A loose work holder for semiconductor dies stands on this part while an operator places dies under a microscope, one hand resting beside it.

- Flat, level seat of at least 150 x 100 mm, with nothing standing above it, since the holder slides on from the front
- Four round posts carry it, 7 mm across, with M2 threads 7 mm deep. From the middle of the width, with y towards the back, they stand at (±80, -95.5) and (±90, 9). Their height will be made to suit.
- The cabinet's front wall is at y 13.5
- 50 N in all; sag under 0.02 mm, as dies are placed within 0.05 mm
- Wiped with alcohol daily
- 100 a year

Sag decides the thickness. I treat the plate as a beam 113 mm deep on a mean span of 170 mm with 50 N in the middle. At 10 mm thick it sags 0.008 mm; at 5 mm it would be eight times that, 0.06 mm, more than the placing error allowed.

It is milled from 6061 plate, working face first, and left bare, so there is no coating for alcohol or a sliding holder to wear away. The outline follows the posts: 170 mm wide in front, 191 mm at the back, and it ends 0.5 mm short of the cabinet wall. The M2 heads are 2 mm high and sit in counterbores 2.2 mm deep, below the seat. A 0.8 mm chamfer round the top edge lets the holder slide on and spares the wrist. There is also a 9.5 mm through hole near the right rear corner.

CAD program (OpenSCAD, mm):

```openscad
// Platform.

$fn = 96;

eps = 0.01;
SIDES = [-1, 1];
CLEAR = 2.4;  // clearance hole, M2
COUNTERBORE = 4.2;
TONGUE_X = -27.5;
PLATFORM_T = 10;
PLATFORM_Y = [-100, 13];
PLATFORM_HALF = [85, 95.5];
PLATFORM_R = [5, 2];  // corner radii, at each end of PLATFORM_Y
PLATFORM_POSTS = [for (p = [[80, -95.5], [90, 9]], side = SIDES) [TONGUE_X + side * p[0], p[1]]];
PLATFORM_HOLE = [43, 5];
PLATFORM_HOLE_D = 9.5;
PLATFORM_CHAMFER = 0.8;
PLATFORM_SINK = 2.2;

// The slanted flanks: x gained per y
SLOPE = (PLATFORM_HALF[1] - PLATFORM_HALF[0]) / (PLATFORM_Y[1] - PLATFORM_Y[0]);

// Centre of a round corner, tangent to the flank and to the end
function corner(i) =
    let (r = PLATFORM_R[i], y = PLATFORM_Y[i] + (i == 0 ? r : -r))
    [PLATFORM_HALF[0] + (y - PLATFORM_Y[0]) * SLOPE - r * sqrt(1 + SLOPE * SLOPE), y];

// A round corner, chamfered at the top
module corner_post(r) {
    cylinder(r = r, h = PLATFORM_T - PLATFORM_CHAMFER);
    translate([0, 0, PLATFORM_T - PLATFORM_CHAMFER])
        cylinder(r1 = r, r2 = r - PLATFORM_CHAMFER, h = PLATFORM_CHAMFER);
}

module plate() {
    hull()
        for (i = [0, 1], side = SIDES)
            translate([side * corner(i)[0], corner(i)[1], 0])
                corner_post(PLATFORM_R[i]);
}

// A cap screw's hole: grip long down from the head's seat, and depth for the head above it.
module counterbore(grip, depth) {
    translate([0, 0, -grip])
        cylinder(d = CLEAR, h = grip + eps);
    cylinder(d = COUNTERBORE, h = depth + eps);
}

difference() {
    plate();
    for (p = PLATFORM_POSTS)
        translate([p[0] - TONGUE_X, p[1], PLATFORM_T - PLATFORM_SINK])
            counterbore(PLATFORM_T, PLATFORM_SINK);
    translate([PLATFORM_HOLE[0] - TONGUE_X, PLATFORM_HOLE[1], -eps])
        cylinder(d = PLATFORM_HOLE_D, h = PLATFORM_T + 2 * eps);
}
```
